Inside a small wheel hub two 4 x 8 x 3 mm ball bearings face each other, and an M4 axle screw clamps their inner rings with about 1,250 N. We need the piece between those rings that takes this clamp, so that the balls never feel it. The hub's bearing shoulders are 11.0 mm apart, one bearing is pressed against its shoulder and the other slides. The hub's bore is 6.2 mm. The inner rings are 5.2 mm across outside, and the shields round them stand 0.25 mm back. The piece lies loose until the screw is pushed through blind, so it must stay near the axis. Yearly need: 8,000.

A plain sleeve, 11.1 mm long, carries the clamp from ring to ring. The extra 0.1 mm over the hub's shoulders holds the sliding bearing off its own shoulder, so the screw squeezes only sleeve and inner rings.

The outside is 5.8 mm, wider than the inner ring. It nearly fills the 6.2 mm hub bore, and so stays within 0.2 mm of the axis for the screw's tip. The overhang past the ring is harmless because the shield stands back. The bore is 4.1 mm, with 0.15 mm lead-ins at both ends.

The contact with the ring is the tight spot: from 4.4 to 5.2 mm in diameter is 6.0 mm², so 1,250 N gives about 207 MPa. Half-hard C360 brass, at roughly 300 MPa yield, stands that. It also cuts with short chips, which suits 8,000 small pieces from bar. The second end is faced in its own set-up, because the length is what matters.

The part in CadQuery (millimetres):

```python
"""Bearing tube."""

import cadquery as cq

WHEEL_GAP = 15
SEAT_DEPTH = 2
BEARING_SPAN = WHEEL_GAP - 2 * SEAT_DEPTH + 0.1  # the tube keeps the floating ring off its shoulder, so nothing loads the balls endwise
SLEEVE_D, SLEEVE_BORE = 5.8, 4.1  # the outside is wider than an inner ring; the bore clears the M4 screw
SLEEVE_EDGE = 0.15

sleeve = (
    cq.Workplane("XY")
    .circle(SLEEVE_D / 2)
    .circle(SLEEVE_BORE / 2)
    .extrude(BEARING_SPAN)
    .faces("<Z or >Z")
    .edges()
    .chamfer(SLEEVE_EDGE)
)

result = sleeve
```
